Users have to find the push-to-reset button of a small breaker in the side of a lab instrument. Give it a label that says so; 1,500 a year.

Take the breaker's centre as datum, looking straight at the flat plastic wall. Its ring nut is 15 mm across. A cable bushing with a 14 mm flange sits 20 mm to the right. The wall is free to 21 mm below the datum, 10 mm to the left and 30 mm to the right. The label belongs below the nut, centred 5 mm right and 11.5 mm down, and mustn't touch nut or bushing.

Gloved fingers will rub it, and it gets wiped after drips of buffer with up to 20% methanol.

At 11×5 mm the label holds one short word. Centred where asked, its upper edge lies 9 mm below the breaker's centre, so it clears the 7.5 mm radius of the nut by 1.5 mm and can be stuck on after the nut is tight.

Polyester film withstands wiping with water and dilute methanol, where paper would soften. It is 0.25 mm thick and self-adhesive. A steel rule cuts it after printing, so the outline stays a plain rectangle. The corners are rounded to 1 mm, because a sharp corner is where a rubbing glove starts to peel a label.

Ink on the face of the film could be lost to gloves and methanol long before the film is. The film is therefore clear, and the word RESET is printed on its back, mirrored and in black, with white behind it and the adhesive last. Gloves and wipes then touch only polyester. The model is a blank and leaves the print out.

The model, in FreeCAD:

```python
"""Reset label, seen from the front with +Y up.

The origin is the middle of its adhesive face, which goes 5 mm to the right
of the breaker's centre and 11.5 mm below it.
"""

import FreeCAD as App
import Part
from FreeCAD import Vector

FILM = 0.25  # clear polyester with RESET printed on its back, then white, then adhesive


def rounded_box(x0, x1, y0, y1, height, radius):
    box = Part.makeBox(x1 - x0, y1 - y0, height, Vector(x0, y0, 0))
    corners = [
        e for e in box.Edges
        if abs(e.BoundBox.ZLength - height) < 1e-4
    ]
    return box.makeFillet(radius, corners)


label = rounded_box(-5.5, 5.5, -2.5, 2.5, FILM, 1)

result = label
Part.show(result)
```
